Outer half of the folding joint in a drone's arm. Datum: centre of the joint face; x runs out along the arm, z is up.

- Fixed half: flat face at x = 0. Its 4 mm hinge pin is upright at y = 13. This is a coiled spring pin, 0.2 to 0.3 mm over its 4 mm hole when free, and its friction keeps a folded arm where it is put. Its ears, rounded to 4 mm about the pin, leave an 8.2 mm slot at mid-height.
- Swing: 0 to 135° by hand, with a firm stop at each end.
- A threaded sleeve clamps the joint. It presses on a 45° seat that starts at x = 9 and narrows from 36 to 33 mm; beyond it the sleeve's bore is 33.2 mm. To fold, the sleeve slides 42 mm outward and must find its own way back.
- Arm tube: 30 mm outside, starting at x = 9, with 2.5 mm holes underneath at x = 20 and 34.
- A 9 mm wire loom and its 15.6 x 8 mm plug pass through.
- Thrust: 60 N upward at x = 292.
- 1,600 a year.

Thrust bends the joint with 60 N × 292 mm = 17.5 N m. A 36 mm collar, 9 mm long, takes that between joint face and sleeve, so the pin only guides. The piece is turned from 7075, then milled, and anodised because its eye rubs on the pin.

The knuckle is 8 mm thick for the slot and rounded to 4 mm, which leaves 2 mm round the pin. Reliefs beside it clear the ears. A flat sloping at 22.5° meets its twin on the fixed half at 135° and stops the fold; the joint faces stop it at 0°.

The wire way is 18 mm. It passes the plug and runs flush into the knuckle, as 13 - 4 = 9 mm, so the loom bends over a round and not an edge.

The tube is bonded in a socket 35 mm deep with a 1.45 mm wall. Two countersunk rivets sit 0.2 mm below the surface, so the sleeve passes over them. The nose tapers to 31.4 mm and leads the sleeve back on.

CAD program (FreeCAD, mm):

```python
"""Fold tongue."""

import math
import FreeCAD as App
import Part
from FreeCAD import Vector

TUBE_D = 30
SOCKET_DEPTH = 35
GLUE_GAP = 0.1                                  # on the diameter of every bonded tube seat
FOLD_ANGLE = 135
PIN_Y = 13
PIN_D = 4
KNUCKLE_R = 4
KNUCKLE_BLEND, KNUCKLE_ROOM = 4.2, 7.2
TONGUE_T = 8
WIRE_WAY, WIRE_EDGE = 2 * (PIN_Y - KNUCKLE_R), 0.8      # passes an XT60 plug, and runs flush into the round knuckles that the loom bends over
FOLD_OD, COLLAR_D, COLLAR_L = 33, 36, 9
COLLAR_CONE, NOSE_L, NOSE_DROP = 1.5, 2.2, 0.8  # the sleeve seats on a cone; that and the tongue's nose lead it back on
FLUSH_XS, FLUSH_D, FLUSH_HEAD, FLUSH_SINK = (20, 34), 2.4, 4.6, 0.2     # countersunk rivets under the tongue, which the sleeve passes over
TONGUE_L = COLLAR_L + SOCKET_DEPTH
X = Vector(1, 0, 0)
Z = Vector(0, 0, 1)


def drill(shape, points, way, d, depth):
    for p in points:
        shape = shape.cut(Part.makeCylinder(d / 2, depth, Vector(*p), way))
    return shape


def turn(profile):
    """Revolves (radius, length) points about the X axis."""
    points = [Vector(length, radius, 0) for radius, length in profile]
    section = Part.Face(Part.makePolygon(points + points[:1]))
    return section.revolve(Vector(0, 0, 0), X, 360)


def lathe_section(outside, inside):
    """Closes a turned piece's outer and inner contours, which both run the same way."""
    return [*outside, *reversed(inside)]


FLUSH_HOLE, FLUSH_Z = FLUSH_D + 0.1, FLUSH_SINK - FOLD_OD / 2
FLUSH_CONE = (FLUSH_HEAD - FLUSH_HOLE) / 2 / math.tan(math.radians(60))
SEAT_R = (TUBE_D + GLUE_GAP) / 2
TONGUE_OUTSIDE = [(FOLD_OD / 2 - NOSE_DROP, TONGUE_L), (FOLD_OD / 2, TONGUE_L - NOSE_L), (FOLD_OD / 2, COLLAR_L + COLLAR_CONE), (COLLAR_D / 2, COLLAR_L),
                  (COLLAR_D / 2, -KNUCKLE_R)]
TONGUE_INSIDE = [(SEAT_R + 0.3, TONGUE_L), (SEAT_R, TONGUE_L - 0.3), (SEAT_R, COLLAR_L), (WIRE_WAY / 2 + WIRE_EDGE, COLLAR_L), (WIRE_WAY / 2, COLLAR_L - WIRE_EDGE),
                 (WIRE_WAY / 2, -KNUCKLE_R)]
TONGUE_RELIEF = 4.5


def fold_scrap(side):
    """What comes off a fold half, seen along the pin; side is the way that its tube runs. The two slanted flats meet at the fold's end."""
    far = 40
    slant = math.radians(90 - FOLD_ANGLE / 2)

    def on_flat(along, above):
        return Vector(side * (along * math.cos(slant) - above * math.sin(slant)),
                      PIN_Y + along * math.sin(slant) + above * math.cos(slant), 0)

    # The blend's arc touches both the slanted flat and the knuckle
    pin = Vector(0, PIN_Y, 0)
    reach = math.sqrt((KNUCKLE_R + KNUCKLE_BLEND) ** 2 - KNUCKLE_BLEND ** 2)
    centre = on_flat(reach, KNUCKLE_BLEND)
    flat_end = on_flat(reach, 0)
    knuckle_end = pin + (centre - pin) * (KNUCKLE_R / (KNUCKLE_R + KNUCKLE_BLEND))
    middle = (flat_end - centre) + (knuckle_end - centre)
    blend_middle = centre + middle * (KNUCKLE_BLEND / middle.Length)

    knuckle_low = Vector(0, PIN_Y - KNUCKLE_R, 0)
    knuckle = Part.Arc(knuckle_low, Vector(-side * KNUCKLE_R, PIN_Y, 0), knuckle_end).toShape()
    blend = Part.Arc(knuckle_end, blend_middle, flat_end).toShape()
    border = Part.makePolygon([flat_end,
                               Vector(side * far, PIN_Y + far * math.tan(slant), 0),
                               Vector(side * far, PIN_Y + far, 0),
                               Vector(-side * far, PIN_Y + far, 0),
                               Vector(-side * far, PIN_Y - far, 0),
                               Vector(0, PIN_Y - far, 0),
                               knuckle_low])
    return Part.Face(Part.Wire([knuckle, blend, *border.Edges]))


def ease_tongue_mouth(shape):
    """Bevels the wire way's mouth in the joint face, up to the reliefs beside the knuckle."""
    bevel = Part.makeCone(WIRE_WAY / 2 + WIRE_EDGE, WIRE_WAY / 2, WIRE_EDGE, Vector(0, 0, 0), X)
    below = Part.makeBox(COLLAR_D, COLLAR_D, COLLAR_D, Vector(-COLLAR_D / 2, TONGUE_RELIEF - COLLAR_D, -COLLAR_D / 2))
    return shape.cut(bevel.common(below))


tongue = turn(lathe_section(TONGUE_OUTSIDE, TONGUE_INSIDE))
scrap = fold_scrap(1).translated(Vector(0, 0, -COLLAR_D))
tongue = tongue.cut(scrap.extrude(Vector(0, 0, 2 * COLLAR_D)))
for s in (1, -1):
    tongue = tongue.cut(Part.makeBox(COLLAR_D, COLLAR_D, COLLAR_D,
                                     Vector(KNUCKLE_ROOM - COLLAR_D, TONGUE_RELIEF, s * (TONGUE_T + COLLAR_D) / 2 - COLLAR_D / 2)))
# A flat land leads the loom from the bore onto the knuckle
tongue = tongue.cut(Part.makeBox(KNUCKLE_ROOM, WIRE_WAY / 2 - TONGUE_RELIEF, TONGUE_T, Vector(0, TONGUE_RELIEF, -TONGUE_T / 2)))
tongue = ease_tongue_mouth(tongue)
tongue = drill(tongue, [(0, PIN_Y, -COLLAR_D)], Z, PIN_D, 2 * COLLAR_D)
tongue = drill(tongue, [(x, 0, 0) for x in FLUSH_XS], -Z, FLUSH_HOLE, FOLD_OD)
for x in FLUSH_XS:
    tongue = tongue.cut(Part.makeCone(FLUSH_HEAD - FLUSH_HOLE / 2, FLUSH_HOLE / 2, 2 * FLUSH_CONE, Vector(x, 0, FLUSH_Z - FLUSH_CONE)))

result = tongue.removeSplitter()
Part.show(result)
```
